This is the top cover of the longer section of a solar cell stringer. It keeps dust off the cells and flux fumes in, and an extraction duct starts from it.

Positions are from the middle of the section, x toward the ribbon end and y toward the back:
- The frame below is 3,730 x 1,610 mm outside, with a flat top 2,018 mm above the floor.
- 45 mm tubes run round its edge. Three more run lengthwise, centred at y = -241, 235 and 640, flush with the rest.
- A neighbouring section with its own cover butts against the left end.
- The duct flange has a 100 mm bore and a 160 mm outside diameter, and is centred at (-743, -380).
- Nobody stands on the cover; it carries itself and the flange.
- It goes on near the end, by hand, over finished stations and most of the wiring, so no drilling or welding is possible then.
- 60 a year.

Three flat sheets cover the section side by side. Together they measure 3,728 x 1,608 mm, 1 mm inside the frame all round, so they neither overhang nor touch the neighbouring cover.

The widest open span is between the front tube and the one at y = -241, about 497 mm. As a simply supported strip, 1.5 mm DC01 sags about 1.5 mm there under its own weight, the flange aside. A 1 mm sheet would sag 3.5 mm. So 1.5 mm needs no folded stiffeners, and the sheets lie flat on the tubes.

Structural tape holds them, since nothing may be drilled or welded over the finished machine. They therefore have no screw holes.

The outlines and the 100 mm duct opening are laser-cut. The corners have 5 mm radii and the outer edges are broken by 0.3 mm on both faces, because people handle the sheets by them. Then they are powder coated.

In one piece the cover would weigh about 70 kg (3.728 x 1.608 m x 1.5 mm x 7,850 kg/m³). That is too much to lift by hand onto a frame 2 m high. So it is cut lengthwise into three, with 2 mm seams along the middles of the tubes at y = -241 and 235. The heaviest sheet, 568 mm wide, is about 25 kg, which four people on platforms can lift over and lay down. Each sheet has about 15 mm of a tube's flat top for its tape at a seam, sealant closes the seams against dust and fumes, and the duct opening stays whole in the front sheet.

The model below is the front sheet, 562 mm wide, in its place on the frame. The middle and rear sheets are parts of their own, 474 and 568 mm wide, and are made alike but without the opening.

The part in CadQuery (millimetres):

```python
"""Process roof, front sheet of three."""

import cadquery as cq

LENGTH = 6100
DEPTH = 1610
LINE_Y = -380  # middle of ribbon lanes, solder belt and outfeed
SPLIT_X = 2370  # unloader to the left, process section to the right
SHEET = 1.5
SHEET_BREAK = 0.3
FUME_X, FUME_BORE = 3492, 100
FRONT_Y = 1 - DEPTH / 2  # the sheet's front edge, 1 mm inside the frame
SEAM_Y, SEAM = -241, 2  # along the middle of a roof tube; the gap, for sealant

result = (
    cq.Workplane("XY", origin=(0, FRONT_Y, 0))
    .box(LENGTH - SPLIT_X - 2, SEAM_Y - SEAM / 2 - FRONT_Y, SHEET, centered=(True, False, False))
    .edges("|Z")
    .fillet(5)
    .faces("<Z or >Z")
    .edges()
    .chamfer(SHEET_BREAK)
    .faces(">Z")
    .workplane(origin=(FUME_X - (SPLIT_X + LENGTH) / 2, LINE_Y, SHEET))
    .hole(FUME_BORE)
)
```
